- The job: support a terminal's conductor barrel from below while a crimper closes it, in a bench-press crimping tool.
- Datum: crimp centre x = 0, top of the base plate z = 0, y rearward.
- Base plate: carries the anvil at z = 0.
- Frame pocket: 29.03 mm wide, back wall at y = 7. A second anvil and a spacer fill the pocket up to y = 4.
- Two M4 screws pass through at x = ±9.5, z = 13.
- Terminal: lies at z = 28.5.
- Crimper: arch 1.6 mm wide, legs at x = 3.1 to 5.5 on each side, 2.97 mm thick. At the bottom of the stroke, in mid setting, the leg tips stand at z = 23.0 and the arch's lowest point at z = 29.3. The dial shifts both by −0.2 to +0.25 mm.
- Load: 5 kN per crimp. A press set too low stalls at 15 kN, and with no terminal in place the forming faces must not meet.
- 3,600 strokes an hour, dry; changed from the front when worn. 1,000 a year.

The nose has to enter a 1.6 mm arch, so it is 1.54 mm wide and has at least 0.03 mm on each side when centred. At 5 kN it works at 5,000 / (1.54 × 3) = 1,080 MPa. That calls for hardened tool steel, here D2, and makes the anvil a wearing part. The nose is parallel only for the top 1 mm, then widens towards its root. A hollow about 0.13 mm deep centres the barrel.

Shoulders at z = 22.3 take the load from the crimper's legs after 0.7 mm of overtravel in mid setting, with the forming faces still about 0.25 mm apart in the middle. The legs then press with 15,000 / (2 × 2.4 × 2.97) = 1,050 MPa. The 1 mm root radius ends at x = 2.95, just inside the legs, so they land on a flat.

The profile runs straight through the thickness, so it is wire-eroded after hardening and heat treatment cannot distort it. The 29 mm foot fits the pocket with 0.03 mm of play and sets the centre. The screw holes are 4.5 mm and leave it free to do so.

CAD program (CadQuery, mm):

```python
"""Conductor anvil."""

import cadquery as cq

CLEAR = {3: 3.4, 4: 4.5, 5: 5.5, 6: 6.6}
PLAY = 0.06
OVERTRAVEL = 0.7  # then the conductor crimper's legs land on its anvil's shoulders, before the forming faces meet
STRIP_Z = 28.5  # top of the anvil, on which the terminal lies
CONDUCTOR_Y = (4, 7)
CRADLE = 0.15  # hollow of the anvils
CONDUCTOR_W = 1.6  # of the crimp
LEG_L = 5.5
BLOCK_W = 29
BLOCK_SCREWS = [(-9.5, 13), (9.5, 13)]


def mirrored(half):
    return half + [(-p[0], *p[1:]) for p in reversed(half) if p[0]]


def anvil_outline():
    """Corners (x, z); the third number of a corner is its radius."""
    shoulder = STRIP_Z - LEG_L - OVERTRAVEL
    side = BLOCK_W / 2
    nose = (CONDUCTOR_W - PLAY) / 2
    return mirrored([
        (side, 0), (side, shoulder - 3), (7, shoulder),
        (2.3, shoulder, 1), (nose, shoulder + 3.5, 8), (nose, STRIP_Z), (nose - 0.1, STRIP_Z), (0, STRIP_Z - CRADLE, 1),
    ])


points = anvil_outline()
y0, y1 = CONDUCTOR_Y

part = (
    cq.Workplane("XZ", origin=(0, y1, 0))
    .polyline([p[:2] for p in points])
    .close()
    .extrude(y1 - y0)
)

for x, z, radius in (p for p in points if len(p) == 3):
    corner = cq.selectors.NearestToPointSelector((x, (y0 + y1) / 2, z))
    part = part.edges(corner).fillet(radius)

result = (
    part.copyWorkplane(cq.Workplane("XZ", origin=(0, y0, 0)))
    .pushPoints(BLOCK_SCREWS)
    .hole(CLEAR[4])
)
```
